This part carries the mast of a small robot between its two side frames. The datum is the centre of the mast's foot, with x across, y backward and z along the mast, which leans back by 17 degrees.

Requirements:
- Frames: upright sheets 2 mm thick, inner faces at x = ±80. They can be given any holes or slots, and are open to M5 screws from outside. They must set the mast's lean without a jig.
- Mast foot: 74 mm flange on z = 0, spigot 37.7 mm across and 2.5 deep, four M5 threads on a 62 mm circle at 45 degrees. Leads pass through its middle.
- A snap-in connector needs a 25.3 × 9.3 mm opening at x = 50, y = −24.
- Motors lie 9 mm below z = 0.
- Load: 220 N straight up, applied 435 mm up the mast.
- Indoors, 800 a year.

The load pulls the plate up and also twists it: 435 × sin 17° = 127 mm, and 220 N × 127 mm = 28 N m. A laser-cut and bent plate of 3 mm stainless steel takes both and leaves 6 mm to the motors.

Half the pull, at most 110 N, acts 58 mm in from a frame. On the 91 mm³ left beside the bolt holes that gives 70 MPa. The twist, 14 N m to each side, adds 3 × 14,000 / (61 × 9) = 77 MPa of shear at the same holes. Together they stay below the steel's yield.

Four tabs, 6 mm wide, reach through slots in the frames. They set the lean by the laser's accuracy, 66 mm apart. Cheeks 28 mm high turn up at both ends, away from the motors, and lie flat on the frames. Each has two 6.4 mm holes for M5 clinch nuts, so the screws go in from outside. A 38 mm hole centres the mast's spigot and passes the leads.

The part in FreeCAD (millimetres):

```python
"""Pole bridge."""

import math
import FreeCAD as App
import Part
from FreeCAD import Vector

SHEET, BEND_R = 1.5, 1.5
FRAME_X = 80
FRAME_T = 2
BRIDGE_T, BRIDGE_R, BRIDGE_L, BRIDGE_H = 3, 4, 72, 28
BRIDGE_TAB, BRIDGE_SCREWS = 6, [(-19, 18), (19, 18)]
MAST_SOCKET = (25, 9, 16)
MAST_SOCKET_AT = (50, -24)
SOCKET_PCD = 62
SOCKET_PILOT_D = 38


def sin(degrees):
    return math.sin(math.radians(degrees))


def cos(degrees):
    return math.cos(math.radians(degrees))


FRAME_OUT = FRAME_X + FRAME_T
SIDES = (-1, 1)


def ring(diameter, angles, centre=(0, 0)):
    return [(centre[0] + diameter / 2 * cos(a), centre[1] + diameter / 2 * sin(a)) for a in angles]


SOCKET_HOLES = ring(SOCKET_PCD, (45, 135, 225, 315))


def flange(start, toward, up, width, leg, angle=90, t=SHEET, r=BEND_R):
    """A bend and its leg. start: the middle of the line where the sheet's inner face begins to curve."""
    across = toward.cross(up)
    centre = start + up * r - across * (width / 2)

    def at(radius, a):
        return centre + toward * (radius * cos(a)) + up * (radius * sin(a))

    along = (toward * cos(angle) + up * sin(angle)) * leg
    first, middle, last = -90, angle / 2 - 90, angle - 90
    inner, outer = at(r, last), at(r + t, last)
    profile = Part.Wire([
        Part.Arc(at(r, first), at(r, middle), inner).toShape(),
        Part.LineSegment(inner, inner + along).toShape(),
        Part.LineSegment(inner + along, outer + along).toShape(),
        Part.LineSegment(outer + along, outer).toShape(),
        Part.Arc(outer, at(r + t, middle), at(r + t, first)).toShape(),
        Part.LineSegment(at(r + t, first), at(r, first)).toShape(),
    ])
    return Part.Face(profile).extrude(across * width)


half, cheek = FRAME_X - BRIDGE_T - BRIDGE_R, BRIDGE_L - 2 * (BRIDGE_TAB + BRIDGE_T)

# plan, with the corners of the tabs chamfered
tab_x, tab_out, tab_in, c = FRAME_OUT - 0.2, BRIDGE_L / 2, BRIDGE_L / 2 - BRIDGE_TAB, 0.6
right = [
    (tab_x - c, -tab_out),
    (tab_x, -tab_out + c),
    (tab_x, -tab_in - c),
    (tab_x - c, -tab_in),
    (half, -tab_in),
    (half, tab_in),
    (tab_x - c, tab_in),
    (tab_x, tab_in + c),
    (tab_x, tab_out - c),
    (tab_x - c, tab_out),
]
plan = right + [(-x, y) for x, y in reversed(right)]
points = [Vector(x, y, -BRIDGE_T) for x, y in plan + plan[:1]]
plate = Part.Face(Part.makePolygon(points)).extrude(Vector(0, 0, BRIDGE_T))

flanges = [
    flange(Vector(side * half, 0, 0), Vector(side, 0, 0), Vector(0, 0, 1), cheek, BRIDGE_H - BRIDGE_R, t=BRIDGE_T, r=BRIDGE_R)
    for side in SIDES
]
bridge = plate.multiFuse(flanges).removeSplitter()

below, depth = -BRIDGE_T - 1, BRIDGE_T + 2
cuts = [Part.makeCylinder(SOCKET_PILOT_D / 2, depth, Vector(0, 0, below))]
for x, y in SOCKET_HOLES:
    cuts.append(Part.makeCylinder(5.5 / 2, depth, Vector(x, y, below)))
length, width = MAST_SOCKET[0] + 0.3, MAST_SOCKET[1] + 0.3
cuts.append(Part.makeBox(length, width, depth, Vector(MAST_SOCKET_AT[0] - length / 2, MAST_SOCKET_AT[1] - width / 2, below)))
for y, z in BRIDGE_SCREWS:
    cuts.append(Part.makeCylinder(6.4 / 2, 3 * FRAME_X, Vector(-1.5 * FRAME_X, y, z), Vector(1, 0, 0)))  # clinch nuts M5

result = bridge.cut(cuts)
Part.show(result)
```
